- Anchors the lower hook of the tension spring that lifts a field robot's hoe when power fails.
- Stands square on the outer face of a 6 mm plate, which is the datum. The plate can be drilled, and its back is open to a key.
- The spring's middle plane lies 68 mm from that face. Its wire is 3 mm thick, and the hook is 22 mm wide inside.
- Pull: up to 145 N, at right angles to the post. The hook turns about the post as the hoe moves and must not walk off.
- At its lowest, the hoe's 25 mm shank passes with its axis 51 mm from the post's.
- Soil, rain and vibration.
- 200 a year.

The post is a cantilever: 145 N × 68 mm = 9.9 N m at its foot. A 12 mm bar, tapped M6 there, has 159 mm³ left and sees 62 MPa. It clears the shank by more than 30 mm.

An M6 screw from behind the plate holds it, so nothing needs welding and a worn post can be changed. The screw pulls with about 6 kN. Tipping the post over its foot, 5.5 mm in radius, would take 33 N m, over three times the load.

A groove 3.5 mm wide and 9 mm in diameter, centred 68 mm up, keeps the hook in its plane. The 3.25 mm collar beyond it stops the hook from slipping off, and the wide hook passes easily over the 12 mm end. The post is 73 mm long in all. The groove is 0.5 mm wider than the 3 mm wire: in one of the wire's own width, with the least error in either, the hook would ride on the groove's edges instead of turning on its floor.

I turn it from stainless 304, since the hook would soon rub through any coating.

The model, in CadQuery:

```python
"""Spring post."""

import cadquery as cq

PLATE_T = 6
OUTPUT_Z = 14
CLAMP_H = 24
CLAMP_GAP = 1
CAP_H = 18
SPRING_PLANE = 17
SPRING_GROOVE = 9
SPRING_POST_L = OUTPUT_Z - PLATE_T + CLAMP_H + CLAMP_GAP + CAP_H + SPRING_PLANE

PITCH = {6: 1}
TAP_DRILL = {6: 5}


def spring_pin(reach):
    """A spring pin, tapped at its foot; the hook's groove lies at reach."""
    pin = cq.Workplane("XY").circle(12 / 2).extrude(reach + 5).faces("<Z or >Z").edges().chamfer(0.5)
    groove = cq.Workplane("XY", origin=(0, 0, reach - 1.75)).circle(12 / 2 + 1).circle(SPRING_GROOVE / 2).extrude(3.5)  # 0.5 wider than the wire, so that the hook turns freely
    return pin.cut(groove)


def tapped(size, depth):
    """A tapped hole with its point, the thread at its major diameter."""
    d = TAP_DRILL[size]
    end = depth + 4 * PITCH[size]
    return (
        cq.Workplane("XZ")
        .polyline([(0, 0), (size / 2, 0), (size / 2, depth), (d / 2, depth), (d / 2, end), (0, end + 0.3 * d)])
        .close()
        .revolve(360, (0, 0, 0), (0, 1, 0))
    )


result = spring_pin(SPRING_POST_L).cut(tapped(6, 13))
```
